Two motor controllers ride on each arm of a cargo drone, one on either side of a round 40 mm aluminium tube. Design the piece that holds them there. Two are used per arm, 480 a year.

Datum: the tube's axis, midway along the controllers. Each controller is 104 x 58 x 20 mm, 230 g, with its long side along the tube. Its M3 through holes are 44 mm either way along the tube and 22 mm above and below the axis. Leads of 5 mm leave the middle of its inner face and turn into the tube through an 18 mm hole, so they need some space there.

The rotors' wash cools the outer faces and shakes everything. The tube is highly stressed and shouldn't get more holes. Rain and salt.

No extra holes in the tube means bonding, and a full ring gives the bond its area. Each ring stands at one pair of controller holes, 44 mm from the middle, so the space between two rings stays open for the leads.

It is a 56 mm square of 10 mm 6061 plate with a 40.3 mm hole. The flat sides hold the controllers 8 mm off the tube, where the leads turn in. The thinnest wall is still 7.8 mm, ample for half of two 230 g units.

M3 threads go into the two flat edges at ±22 mm, 10.5 mm deep. There they run through the square's corners and miss the bore.

The outline is cut by laser and only the threads need a jig. The rings are bonded with both controllers screwed on, which sets their spacing and angle. They are anodised.

The model, in CadQuery:

```python
"""Controller ring. x runs along the tube, from the ring's own middle, 44 mm from the middle of the controllers; these lie on its +y and -y sides."""

import cadquery as cq

PITCHES = {3: 0.5, 4: 0.7, 5: 0.8, 6: 1.0, 8: 1.25, 12: 1.75}  # ISO coarse threads
EDGE_THREAD = 10.5
TUBE_D = 40
ESC_BOLT = (44, 22)
RING_SIDE = 56
RING_T = 10
SIDES = (1, -1)


def drill(plane, points, d, depth):
    return plane.pushPoints(points).circle(d / 2).extrude(depth)


def tap(plane, points, d, depth):
    """Blind threads, drilled three pitches deeper."""
    pitch = PITCHES[d]
    core_depth = depth + (3 * pitch if depth > 0 else -3 * pitch)
    return drill(plane, points, d, depth).union(drill(plane, points, d - pitch, core_depth))


part = (
    cq.Workplane("YZ")
    .rect(RING_SIDE, RING_SIDE)
    .extrude(RING_T / 2, both=True)
    .edges("|X")
    .fillet(3)
    .faces(">X")
    .workplane(origin=(0, 0, 0))
    .hole(TUBE_D + 0.3)
)
for s in SIDES:
    side = cq.Workplane("XZ", origin=(0, s * RING_SIDE / 2, 0))
    part = part.cut(tap(side, [(0, z * ESC_BOLT[1]) for z in SIDES], 3, s * EDGE_THREAD))

result = part
```
